- Holds the two bearings of one wheel on a 24 kg greenhouse robot.
- All distances run outward from the mounting face of the suspension part.
- That face has a centring recess, 32 mm across and 2 deep, and four M4 threads at ±19 by ±10 mm.
- Two sealed bearings, 12 x 28 x 8 mm. The inner one begins at -1.9 mm and the outer one at 34.
- Between their inner rings turns a spacer with a 23.4 mm collar.
- The wheel's hexagon begins at 46 mm.
- Worst load: the whole machine with its payload for a moment on one wheel, 250 N at 57 mm.
- Mud and damp.
- 80 a year.

With the wheel's load outboard of both bearings, the outer one takes 250 x 54.9 / 35.9 = 382 N, and the inner one 132 N the other way. A turned 6061 barrel carries that easily, with 3 mm of wall round the outer bearing and about 2 round the inner where it lies in the pilot; the flange surrounds the rest.

The inner bearing's seat and the pilot that centres the barrel are cut in one chucking, so the inner bearing sits true to the suspension. The outer seat is cut from the other end, and must lie within 0.02 mm of the inner one's axis, or the axle stands askew in its bearings. The pilot stands out 1.9 mm and stays off the recess floor; the 52 mm flange seats instead.

Each bearing is pressed in from its own end, with 0.016 mm of grip on the diameter. Only the inner one stops on a shoulder. The outer shoulder lies 0.3 mm short, so that this bearing stops on the spacer and the two aren't forced against each other. Between them the bore is 24 mm, which clears the collar. The body is 34 mm across, so the M4 heads fit beside it, and it ends at 43 mm, short of the hexagon.

CAD program (FreeCAD, mm):

```python
"""Hub barrel."""

import math
import FreeCAD as App
import Part
from FreeCAD import Vector

HUB_BEARING_D, HUB_BEARING_W = 28, 8  # 6001
HUB_INNER, HUB_OUTER = -1.9, 34  # where the two bearings begin
HUB_PILOT_D = 32
HUB_FLANGE_D = 52
HUB_FLANGE_T = 6
HUB_SCREWS = (38, 20)
HUB_BORE = 24  # between the bearings
FIT = 0.02
PRESS = 0.008
CLEAR = {2: 2.4, 2.5: 2.9, 3: 3.4, 4: 4.5, 5: 5.5, 6: 6.6, 8: 9}
Z = Vector(0, 0, 1)
HUB_HOLES = [(u * HUB_SCREWS[0] / 2, v * HUB_SCREWS[1] / 2) for u in (-1, 1) for v in (-1, 1)]


def broken(points):
    """A turned profile's corners (r, z); a third number chamfers that corner."""
    out = []
    for k, p in enumerate(points):
        for q in ([points[k - 1], points[(k + 1) % len(points)]] if len(p) > 2 else [None]):
            f = p[2] / math.dist(p[:2], q[:2]) if q else 0
            out.append((p[0] + (q[0] - p[0]) * f, p[1] + (q[1] - p[1]) * f) if q else p)
    return out


def half_section(points):
    """The face that is revolved about z."""
    corners = [Vector(r, 0, z) for r, z in broken(points)]
    return Part.Face(Part.makePolygon(corners + corners[:1]))


def hub_barrel_profile():
    """A seat at each end: the inner bearing stops on its shoulder, and the outer one on the spacer."""
    bore, pilot, inner, outer, end = HUB_BEARING_D / 2 - PRESS, HUB_PILOT_D / 2 - FIT, HUB_INNER + HUB_BEARING_W, HUB_OUTER - 0.3, HUB_OUTER + HUB_BEARING_W + 1
    return [(bore, HUB_INNER, 0.4), (pilot, HUB_INNER, 0.4), (pilot, 0), (HUB_FLANGE_D / 2, 0, 0.4), (HUB_FLANGE_D / 2, HUB_FLANGE_T, 0.5), (17, HUB_FLANGE_T),
            (17, end, 0.5), (bore, end, 0.5), (bore, outer), (HUB_BORE / 2, outer), (HUB_BORE / 2, inner), (bore, inner)]


def hub_barrel_holes():
    return [Part.makeCylinder(CLEAR[4] / 2, HUB_FLANGE_T + 2, Vector(x, y, -1), Z) for x, y in HUB_HOLES]


profile = hub_barrel_profile()
holes = hub_barrel_holes()

piece = half_section(profile).revolve(Vector(0, 0, 0), Z, 360)
result = piece.cut(holes)
Part.show(result)
```
